- The touch point of a spring latch on a server power supply. It must also stop the latch from being released while the mains plug is in.
- It sits on a steel tongue 0.8 thick and 15.1 wide. From the pad's root the tongue runs 16 mm outward, with 2.5 mm holes at 5 and 12.
- The inlet's axis is parallel to the tongue, 11.7 from its mid-plane. A plug 20 thick must pass; thicker ones should not snag.
- The thumb presses on the side away from the plug, with up to 20 N.
- Room: 26 outward from the root, 20 across.
- Warm exhaust air, about 55 °C; flame class V-0.
- 200,000 a year.

A 20 mm plug comes to 1.7 from the tongue's mid-plane. The pad's face is therefore at 1.6: the plug slides past with 0.1 to spare, and then blocks the pad's stroke.

That makes the pad 3.2 thick, with 1.2 of plastic on each side of the steel. It is PC-ABS V0, moulded over the tongue. The plastic runs through both holes, so it cannot pull off and needs no glue or clip.

At 20 x 17.5 it suits a thumb and covers the tongue's edges by more than 1 mm. The outer end is bevelled, 4 long and 1.3 deep, to lead in a thicker plug, and the tongue stops where the bevel starts. Three ribs, 0.25 high, give grip on the thumb side. The sides draft 1° each way from the middle, where the mould parts.

CAD program (CadQuery, mm):

```python
"""Thumb pad."""

import cadquery as cq

LATCH_T = 0.8                        # formed soft, then hardened to spring temper
LATCH_Z = (12.4, 27.5)
PAD_Z = 20
PAD_L, PAD_H, PAD_T = 20, 17.5, 3.2
PAD_LEAD = (4, 1.3)                  # leads a thick plug past the pad
TONGUE_L, TONGUE_HOLE = 16, 2.5      # the pad is moulded through two holes


def make_tongue():
    """End of the latch that the pad is moulded around, in the pad's frame."""
    holes = (
        cq.Workplane("XZ")
        .pushPoints([(-5, 0), (-12, 0)])
        .circle(TONGUE_HOLE / 2)
        .extrude(LATCH_T, both=True)
    )
    return (
        cq.Workplane("XY", origin=(-TONGUE_L, 0, LATCH_Z[0] - PAD_Z))
        .box(TONGUE_L + 1, LATCH_T, LATCH_Z[1] - LATCH_Z[0], centered=(False, True, False))
        .cut(holes)
    )


outline = cq.Sketch().rect(PAD_L, PAD_H).vertices().fillet(1.6)
pad = (
    cq.Workplane("XZ", origin=(-PAD_L / 2, 0, 0))
    .placeSketch(outline)
    .extrude(PAD_T / 2, both=True, taper=1)
    .faces("|Y")
    .edges()
    .fillet(0.8)
)

lead = (
    cq.Workplane("XY")
    .polyline([
        (-PAD_L, PAD_T / 2),
        (-PAD_L, PAD_T / 2 - PAD_LEAD[1]),
        (PAD_LEAD[0] - PAD_L, PAD_T / 2),
    ])
    .close()
    .extrude(PAD_H, both=True)
)

# ribs under the thumb
ribs = (
    cq.Workplane("XZ", origin=(-PAD_L / 2, -PAD_T / 2, 0))
    .rarray(5, 1, 3, 1)
    .slot2D(PAD_H - 6, 1.4, 90)
    .extrude(0.25, taper=40)
)

# arrow
arrow = (
    cq.Workplane("XZ", origin=(-5.5, PAD_T / 2, 0))
    .transformed(rotate=(0, 0, 180))
    .polygon(3, 2 * 2)
    .extrude(0.3, taper=10)
)

result = pad.cut(lead).union(ribs).cut(arrow).cut(make_tongue())
```
